- Closes a drone arm from below, and carries the motor, the rotor's lower bearing and a folding leg.
- Datum (mm): rotor axis, z from the pod's foot; x along the arm.
- Arm: open below, with a round pod 15.6 across and a channel about 8.5 wide; its hinge boss begins at x 56.6. Inner ribs end at z 2.3, but for two at x 10.4 and 25.6, which end at z 6.0 and close over the motor. Screw bosses at (1, 5.8), z 2.3, and (33.5, 0), z 3.5, for 1.4 x 5 screws with heads 2.7 across and 1.15 high.
- Motor: 7 x 20, length varies by 0.4, axis z 5.9, front face x 8.3. It gives off heat and must come out for repair.
- Bush: 4.0 outside, 3.0 long, z 2.3 to 5.3.
- Leg: 6.6 wide, on a 1.2 x 10 cross pin, knurled at one end, at x -3.8, z -0.5, with a friction ring each side squeezed to 0.6. It stops against this part on landing.
- Falls of 1 m, 1.0 J for the whole craft.
- 200,000 a year.

Motor, bush and leg all sit on one plate, so the motor comes out with the plate while the arm stays on the craft. To allow that, the plate ends 0.2 mm short of the hinge boss.

It is 1.2 mm of injection-moulded ABS. Two cradles carry the motor's can from below, and end stops 20.4 mm apart take up its length tolerance. The cradles leave the can 0.05 mm of play and don't grip it: spots of silicone keep it from turning and tie it to the plate, and they peel off for repair. Three slots of 1.4 x 5 mm under the motor let the warm air out.

The bush sits in a boss 6.4 mm across. Its hole has eight flats, 3.91 mm apart, which give way locally instead of straining the whole ring.

The leg's fork has inner faces 7.8 mm apart: the leg's 6.6 mm and two rings at 0.6. Its holes are 1.18 mm. That 0.02 mm of interference is less than a moulded hole varies, so it is the knurl that holds the pin: its crests bite 0.1 to 0.2 mm more. On landing the leg's heel presses against the plate, which keeps the leg from swinging further. The fall remains to be tested.

CAD program (build123d, mm):

```python
"""Front cover right."""

from collections import namedtuple
from functools import cache
from math import cos, pi, radians, sin, tan
from build123d import *

CUT, KEEP = Mode.SUBTRACT, Mode.INTERSECT
SIDES = (-1, 1)  # left, right
ALONG_X, ALONG_Y = Plane.YZ, Plane.XZ  # sketch planes of (y, z) and of (x, z)
STOUT = 1.2
DRAFT = 1.0
CLEAR_D = 1.6
SEAT_D = 3.1
Arm = namedtuple("Arm", "hinge heel neck under step root_z root_top eaves rise ridge hump")
FRONT = Arm(hinge=(61.5, 3.7), heel=(-47.5, 9), neck=105, under=(-0.1, -3.2), step=(44.2, 47.6), root_z=1.2, root_top=9.8,
            eaves=(11.1, 9.9), rise=(1.2, 3.4), ridge=0.3, hump=(44.4, 47.2))
ARM_Y, ROOT_R = 5.5, 5.0
POD_BORE = 7.75
COVER_Z, COVER_GAP, COVER_SLOTS_X = 1.1, 0.1, (13.2, 17.3, 21.4)
ARM_SCREWS = [((1, 5.8), COVER_Z), ((33.5, 0), COVER_Z + STOUT)]  # place, and level of the head's seat
MOTOR_D = 7
MOTOR_L = 20
MOTOR_X = 8.3
MOTOR_Z = 5.9
CRADLES_X, MOTOR_PLAY = (10.4, 25.6), 0.4  # the play is for the can's length
BUSH_D, BUSH_L, BUSH_Z = 4.0, 3.0, (2.3, 9.2)
GRIP = 0.02  # interference of a seat on a knurl, drawn plain: its crests bite 0.1 to 0.2 more
LEG_PIVOT = (-3.8, -0.5)
LEG_W = 6.6
LEG_PIN_D = 1.2
LEG_PIN_L = 10
FORK_BORE = LEG_PIN_D - GRIP
LEG_RING = (LEG_PIN_D, 0.8)  # O-rings between leg and fork keep it where it is set
FORK_Y = LEG_W / 2 + 0.75 * LEG_RING[1]


def outline(corners, inset=0.0):
    """The closed line through corners (x, y) or (x, y, radius), moved inward by inset."""
    points = [Vector(c[0], c[1]) for c in corners]
    hand = 1 if sum(a.cross(b).Z for a, b in zip(points, points[1:] + points[:1])) > 0 else -1
    ends, arcs = [], []
    for k, corner in enumerate(corners):
        before, after = (points[k] - points[k - 1]).normalized(), (points[(k + 1) % len(points)] - points[k]).normalized()
        normals = [Vector(-way.Y, way.X) * hand for way in (before, after)]
        point = points[k] + (normals[0] + normals[1]) * (inset / (1 + normals[0].dot(normals[1])))
        convex = 1 if before.cross(after).Z * hand > 0 else -1
        radius = max(corner[2] - inset * convex, 0.2) if len(corner) > 2 else 0
        reach = radius * tan(radians(before.get_angle(after)) / 2)
        ends.append((point - before * reach, point + after * reach))
        arcs.append([Edge.make_tangent_arc(ends[-1][0], before, ends[-1][1])] if radius else [])
    return Wire([edge for k in range(len(ends)) for edge in (Edge.make_line(ends[k - 1][1], ends[k][0]), *arcs[k])])


def prism(corners, start, end, draft=0.0, inset=0.0, plane=Plane.XY):
    """The outline from height start to end over plane; with draft it narrows toward end."""
    first = plane.offset(start) * outline(corners, inset)
    if not draft:
        return Solid.extrude(Face(first), plane.z_dir * (end - start))
    last = plane.offset(end) * outline(corners, inset + abs(end - start) * tan(radians(draft)))
    return Solid.make_loft([first, last], ruled=True)


def profile(corners, y0, y1):
    """A side view (x, z), from y0 to y1."""
    return prism(corners, -y1, -y0, plane=ALONG_Y)


def rectangle(x0, x1, y0, y1, *radius):
    return [(x0, y0, *radius), (x1, y0, *radius), (x1, y1, *radius), (x0, y1, *radius)]


def block(x0, x1, y0, y1, start, end, draft=0.0):
    return prism(rectangle(x0, x1, y0, y1), start, end, draft)


def post(at, d, start, end, draft=0.0, plane=Plane.XY):
    """A round post or hole, d across at start; with draft it narrows toward end."""
    base = Plane(plane.from_local_coords((at[0], at[1], start)), plane.x_dir, plane.z_dir * (1 if end > start else -1))
    height = abs(end - start)
    if not draft:
        return Solid.make_cylinder(d / 2, height, base)
    return Solid.make_cone(d / 2, d / 2 - height * tan(radians(draft)), height, base)


def polar(centre, radius, angle):
    return centre[0] + radius * cos(radians(angle)), centre[1] + radius * sin(radians(angle))


def corner_round(centre, radius, start, end):
    """The corner whose rounding is the arc about centre between two angles."""
    return *polar(centre, radius / cos(radians(end - start) / 2), (start + end) / 2), radius


ARM_START = 4


def arm_plan(arm):
    (x, y), (angle, radius) = arm.hinge, arm.heel
    heel_x = x + (ROOT_R + (y + ARM_Y) * sin(radians(angle))) / cos(radians(angle))
    neck_x = x + (ROOT_R + (y - ARM_Y) * sin(radians(arm.neck))) / cos(radians(arm.neck))
    return [(ARM_START, -ARM_Y), (heel_x, -ARM_Y, radius), corner_round(arm.hinge, ROOT_R, angle, arm.neck), (neck_x, ARM_Y, 8), (ARM_START, ARM_Y)]


def bush_seat(start, end):
    """Eight flats give way to the bush without straining the ring. They want 0.09 of interference"""
    return prism([polar((0, 0), (BUSH_D - 0.09) / 2 / cos(pi / 8), 45 * k) for k in range(8)], start, end)


def motor_seat():
    return post((0, MOTOR_Z), MOTOR_D + 0.05, MOTOR_X, MOTOR_X + MOTOR_L + MOTOR_PLAY, plane=ALONG_X)


def cover_side(arm, low, high):
    """The side view of a cover between two heights over its underside."""
    if arm is FRONT:
        return rectangle(-30, 95, COVER_Z + low, COVER_Z + high)
    line = lambda h: [(-30, COVER_Z + h), (arm.step[0] - min(max(h, -1), 1) * 0.6, COVER_Z + h), (arm.step[1] - min(max(h, -1), 1) * 0.6, arm.root_z + h), (95, arm.root_z + h)]
    return [*line(low), *reversed(line(high))]


@cache
def make_arm_cover(arm):
    """The plate that closes an arm from below. It ends short of the hinge, and comes off with the motor while the arm stays on"""
    top = COVER_Z + STOUT
    inset = lambda z: STOUT + COVER_GAP + z * tan(radians(DRAFT))
    with BuildPart() as cover:
        add(prism(arm_plan(arm), 0, 10, 0.6, inset(top) if arm is FRONT else inset(top) + 0.02))
        add(post((0, 0), 2 * (POD_BORE - 0.05), 0, 3))
        add(profile(cover_side(arm, 0, STOUT), -12, 12), mode=KEEP)
        add(block(arm.hinge[0] - ROOT_R - COVER_GAP, 95, -12, 12, 0, 12), mode=CUT)
        add([block(x, x + 1.4, -2.5, 2.5, 0, top) for x in COVER_SLOTS_X], mode=CUT)  # outlets of the motor's cooling air
        add(post((0, 0), BUSH_D + 2 * STOUT, top, BUSH_Z[0] + BUSH_L))
        add([bush_seat(BUSH_Z[0], BUSH_Z[0] + BUSH_L), post((0, 0), BUSH_D + 0.5, BUSH_Z[0] + BUSH_L, BUSH_Z[0] + BUSH_L - 0.4, 45)], mode=CUT)
        for x in CRADLES_X:
            add(block(x - STOUT / 2, x + STOUT / 2, -4.1, 4.1, top, MOTOR_Z - 0.6, DRAFT) - motor_seat())
        for x, out in ((MOTOR_X, -1), (MOTOR_X + MOTOR_L + MOTOR_PLAY, 1)):  # the motor's end stops, with lead-ins
            add(profile([(x, top), (x, MOTOR_Z - 2.4), (x + out * 0.4, MOTOR_Z - 1.9), (x + out * STOUT, MOTOR_Z - 1.9), (x + out * STOUT, top)], -2.5, 2.5))
        in_arm, sunk = ARM_SCREWS[1]
        add(post(in_arm, SEAT_D + 2 * STOUT, top, sunk + STOUT))
        add([post(in_arm, SEAT_D, 0, sunk), *(post(at, CLEAR_D, 0, z + STOUT) for at, z in ARM_SCREWS)], mode=CUT)
        if arm is FRONT:  # fork of the leg
            x, z = LEG_PIVOT
            lug = [(x - 1.6, COVER_Z + 0.1), (x - 1.55, z - 1.55, 1.5), (x + 1.55, z - 1.55, 1.5), (x + 1.6, COVER_Z + 0.1)]
            add([profile(lug, *sorted((side * FORK_Y, side * LEG_PIN_L / 2))) for side in SIDES])
            add(post(LEG_PIVOT, FORK_BORE, -6, 6, plane=ALONG_Y), mode=CUT)
    return cover.part


result = make_arm_cover(FRONT)
```
